We need the end half of a rolling cage round a small quadcopter, 200,000 a year. Distances x run outward along the cage's axis from the toy's middle; r is the radius from that axis.

At the centre it turns on an acetal stem, 2.65 across, between a shoulder at x 40.55 and barbs at 44.0. The barbed head is 3.3 across and ends at 44.7; it must not touch the floor. Six struts join the two halves on a 91.2 mm circle, 60° apart. Each ends in a shoulder at x 21.65 and a 2.28 mm stem with barbs 2.5 further out.

Spinning rotors sweep out to these points (x, r): (19.5, 39.9), (28.8, 37.6), (32.6, 34.8), (35.5, 31.3), (38, 23.1). Air must pass freely. The whole toy fits a 110 mm box, weighs 27 g and falls 1 m onto hard floors, which gives 0.265 J to take up: 26.5 N on average if the cage yields 10 mm, and 53 N at the peak if it yields like a spring.

The cage must bend and recover in a fall, so it is PA6, moulded in a tool that opens along the axis and then conditioned in water, as dry PA6 bears knocks badly. All its windows are cut that way, so no slides are needed.

The rim is 95 mm across, 2.1 mm wide and 1.1 mm thick. It widens inward round each strut, where a 1.3 mm boss makes the 2.3 mm hole 2.4 mm long and steadies the stem.

Six ribs, 1.4 × 0.9 mm, run from the struts to a star-shaped hub, tied by a 49.4 mm ring. They stay about 3 mm clear of the rotors and block little air. At the rim each rib spreads to 6 mm. Such slim ribs may pass their elastic limit in a 1 m fall; that needs testing. Where the cage yields more than those 3 mm it also strikes the rotors, and to stop the fall within 3 mm would take 88 N on average; the test must show what ribs and blades then suffer.

The hub's hole is 2.8 mm, for 0.15 mm of play on the stem. Its outer face swells to x 45.0 round a recess 3.9 mm across, so the head lies 0.3 mm below it, and still 0.05 mm when the hub is pushed in against the shoulder.

The part in build123d (millimetres):

```python
"""Cage dome. z runs outward along the cage's axis from the rim's inner face, which lies at x 22.95 from the toy's middle."""

import functools
import math
from build123d import *

CAGE_D = 95
RODS = 6
ROD_CIRCLE = 91.2
RIM_PLANES = 47                     # from the middle of one rim to that of the other
RIM_W, RIM_T, RIM_EDGE = 2.1, 1.1, 0.35
RIM_X = (RIM_PLANES - RIM_T) / 2    # the rim's inner face
SWELL_R, SWELL_ANGLE = 43.3, 12     # the rim widens inward at each rod
PIP_D, PIP_R, PIP_ANGLE = 1.9, 44.9, 6
BOSS_D, BOSS_H, BOSS_HOLE = 3.7, 1.3, 2.3
DOME_H = 21                         # from the rim's inner face to the middle of the hub's wall
CROWN_R, CROWN_ANGLE = 230, 5.4     # the shallow crown of the dome
FLANK_R = 24.9                      # and its flank
LATTICE_T, LATTICE_EDGE = 0.9, 0.3
RIB_W, RING_D = 1.4, 49.4
STAR_FLATS, STAR_CORNER, NODE_CORNER = 14.6, 2.2, 1.3
RIB_ROOT = [(0.6, 6.0, 1.2), (1.5, 3.7, 1.15), (2.6, 2.3, 1.05), (4.4, 1.2, 0.7)]   # height, width, thickness
HUB_D, HUB_H, HUB_HOLE = 4.4, 3.6, 2.8
HUB_ROOT_D, HUB_ROOT_H = 5.8, 0.7   # the boss flares into the star
HUB_FACE = RIM_X + DOME_H + LATTICE_T / 2
GUARD_RISE, GUARD_FOOT_D, GUARD_TOP_D = 0.6, 10, 6.6            # the hub swells round its recess, and meets the floor before the snap head does
SINK_D, SINK_DEPTH = 3.9, 1.25      # the recess for that head
LEAD_IN = 0.2
FUNNEL = 0.3
DRAFT = 1


def polar(radius, degrees, across=0):
    """The point at that radius and bearing, moved across to its left."""
    c, s = math.cos(math.radians(degrees)), math.sin(math.radians(degrees))
    return radius * c - across * s, radius * s + across * c


def post(at, d, z0, z1, draft=DRAFT):
    """A circle at z0 that narrows toward z1 by its draft."""
    with BuildPart() as part:
        with BuildSketch(Plane.XY.offset(z0)):
            with Locations(at):
                Circle(d / 2)
        extrude(amount=z1 - z0, taper=draft)
    return part.part


def turned(profile):
    """A solid of revolution about z from its corners (radius, z)."""
    with BuildPart() as part:
        with BuildSketch(Plane.XZ):
            Polygon(*profile, align=None)
        revolve(axis=Axis.Z)
    return part.part


def flank_centre():
    """Radius and height of the centre of the flank's arc, which runs on from the crown's."""
    x, z = polar(CROWN_R - FLANK_R, 90 - CROWN_ANGLE)
    return x, z + DOME_H - CROWN_R


def flank_radius(z, lift=0):
    x, low = flank_centre()
    return x + math.sqrt((FLANK_R + lift) ** 2 - (z - low) ** 2)


def dome_section(lift):
    """All that lies under the middle line of the lattice, lifted square to itself, down to the middle of the rim."""
    crown = [Vector(polar(CROWN_R + lift, 90 - CROWN_ANGLE * k / 3)) + Vector(0, DOME_H - CROWN_R) for k in range(4)]
    flank = [Vector(polar(FLANK_R + lift, angle)) + Vector(flank_centre()) for angle in (70, 56, 42, 28)]
    foot = (flank_radius(RIM_T / 2, lift), RIM_T / 2)
    with BuildSketch() as section:
        with BuildLine():
            Spline(*crown, *flank, foot)
            Polyline(foot, (0, RIM_T / 2), crown[0])
        make_face()
    return section.sketch


def hub_recess():
    top = HUB_FACE + GUARD_RISE - RIM_X
    return post((0, 0), SINK_D, top - SINK_DEPTH, top, -DRAFT)


@functools.cache
def make_dome():
    """Half of the cage: star hub, six spokes that run on as ribs, a small ring, and a rim with a boss for each rod."""
    with BuildSketch() as windows:
        Circle(CAGE_D / 2 + RIM_W)
        Circle((RING_D + RIB_W) / 2, mode=Mode.SUBTRACT)
        Circle((RING_D - RIB_W) / 2)
        RegularPolygon(STAR_FLATS / 2, RODS, major_radius=False, mode=Mode.SUBTRACT)
        with PolarLocations(0, RODS // 2, angular_range=180):
            Rectangle(2 * CAGE_D, RIB_W, mode=Mode.SUBTRACT)
        fillet([v for v in windows.vertices() if Vector(v).length < STAR_FLATS], STAR_CORNER)
        fillet([v for v in windows.vertices() if abs(Vector(v).length - RING_D / 2) < RIB_W], NODE_CORNER)
    hub_foot, hub_top, flare = HUB_FACE - HUB_H - RIM_X, HUB_FACE + GUARD_RISE - RIM_X, DOME_H - LATTICE_T / 2 - HUB_ROOT_H
    with BuildPart() as lattice:
        with BuildSketch(Plane.YZ):
            add(dome_section(LATTICE_T / 2))
            add(dome_section(-LATTICE_T / 2), mode=Mode.SUBTRACT)
            Polygon((HUB_HOLE / 2, hub_foot + LEAD_IN), (HUB_HOLE / 2 + LEAD_IN, hub_foot), (HUB_D / 2, hub_foot), (HUB_D / 2, flare), (HUB_ROOT_D / 2, flare + HUB_ROOT_H),
                    (GUARD_FOOT_D / 2, DOME_H + LATTICE_T / 3), (GUARD_TOP_D / 2, hub_top), (HUB_HOLE / 2, hub_top), align=None)
            Rectangle(HUB_HOLE, CAGE_D, mode=Mode.SUBTRACT)
        revolve(axis=Axis.Z)
        add(hub_recess(), mode=Mode.SUBTRACT)
        extrude(windows.sketch, amount=CAGE_D, mode=Mode.SUBTRACT)
        sides = [face for face in lattice.faces() if abs(face.normal_at().Z) < 1e-6 and math.hypot(face.center().X, face.center().Y) > HUB_D]
        borders = {edge for face in sides for edge in face.edges() if abs(edge.tangent_at(0.5).Z) < 0.999 and edge.center().Z > RIM_T}
        fillet([edge for edge in lattice.edges() if edge in borders], LATTICE_EDGE)
    with BuildPart() as root:
        for z, width, thickness in RIB_ROOT:
            with BuildSketch(Plane.XY.offset(z)):
                with Locations((flank_radius(z), 0)):
                    Ellipse(thickness / 2, width / 2)
        loft()
    bore = CAGE_D / 2 - RIM_W
    with BuildSketch() as swell:
        with BuildLine():
            ends = [polar(bore + RIM_W / 4, side * SWELL_ANGLE) for side in (-1, 1)]
            ThreePointArc(ends[0], (SWELL_R, 0), ends[1])
            RadiusArc(ends[1], ends[0], bore + RIM_W / 4)
        make_face()
        with Locations(*[polar(PIP_R, side * PIP_ANGLE) for side in (-1, 1)]):
            Circle(PIP_D / 2)
    with BuildPart() as dome:
        with BuildSketch():
            Circle(CAGE_D / 2)
            Circle(bore, mode=Mode.SUBTRACT)
            with PolarLocations(0, RODS):
                add(swell.sketch)
        extrude(amount=RIM_T)
        fillet([edge for edge in dome.edges() if edge.length > math.pi * CAGE_D - 1], RIM_EDGE)
        with BuildSketch(Plane.XY.offset(-BOSS_H)):
            with PolarLocations(ROD_CIRCLE / 2, RODS, 0, rotate=False):
                Circle(BOSS_D / 2)
        extrude(amount=BOSS_H + RIM_EDGE + 0.1)
        with PolarLocations(ROD_CIRCLE / 2, RODS):
            add(snap_hole(BOSS_HOLE, -BOSS_H, RIM_T, FUNNEL), mode=Mode.SUBTRACT)
        with PolarLocations(0, RODS):
            add(root.part)
        add(lattice.part)
    return dome.part


def snap_hole(d, mouth, end, lead=LEAD_IN):
    """A bore with a lead-in at its mouth."""
    return turned([(0, mouth), (d / 2 + lead, mouth), (d / 2, mouth + lead), (d / 2, end), (0, end)])


result = make_dome()
```
